- The axle of a release paddle in a drive tray; it also carries the spring leaf that the paddle works.
- Datum: front face of the paddle's front ear. All distances run rearward along the axis.
- Paddle ears: 0 to 0.8 and 92.6 to 93.4, holes 3.14.
- Fixed bearing tabs: 28.0 to 28.8 and 93.6 to 94.4, holes 3.14.
- Spring leaf's ears: 33.0 to 33.5 and 58.1 to 58.6, holes 3.10.
- A return spring of 3.4 inside diameter sits between those two ears.
- A bought push-on nut, 1.3 high, bites on the shaft behind the last tab. Space ends at 98.1.
- It is threaded in from the front, through all of these in turn.
- Load: a 20 N fingertip on the paddle, of which 15 N can reach the front ear.
- Indoor air; 200,000 a year.

The front ear hangs 28 mm ahead of the nearest bearing, so bending settles the diameter. At 3 mm, 15 N × 28 mm / 2.65 mm³ gives 160 MPa, and the front end gives about 0.5 mm. A 2 mm rod would give five times as much, and the paddle would sag.

I take 304 stainless wire and cold-head it, which wastes nothing and needs no turning. A head of 4.5 mm diameter, 1 mm high, stops against the front ear. The shaft is 97.9 long, so the nut has its full height to bite on, and the end stays inside the space.

The rear end is pointed over 1.2 mm, down to 1.2 mm diameter. It has to find six holes and a loose spring in one push, with the holes only 0.1 to 0.14 larger than the shaft. Tumbling takes off the burrs.

CAD program (CadQuery, mm):

```python
"""Rod. Its point finds the ears and the spring.

The origin is the middle of the head's underside, which stops against the front ear; rearward is -Z.
"""

import cadquery as cq

END = 149.5
T = 0.8
REAR = 144.2
RET_Y = (53, REAR - 1)
ROD_D = 3
ROD_Y, ROD_HEAD, ROD_POINT = RET_Y[0] - 2 * T - 0.1, (4.5, 1), 1.2
ROD_L = END - 0.3 - ROD_Y


def pin_head(d, head):
    return [(d / 2, 0), (head[0] / 2, 0), (head[0] / 2, head[1] - 0.2), (head[0] / 2 - 0.2, head[1]), (0, head[1])]


def pointed_end(d, length, point=0.3):
    return [(0, -length), (d / 2 - point * 0.75, -length), (d / 2, point - length)]


profile = pointed_end(ROD_D, ROD_L, ROD_POINT) + pin_head(ROD_D, ROD_HEAD)

result = cq.Workplane("XZ").polyline(profile).close().revolve(360, (0, 0), (0, 1))
```
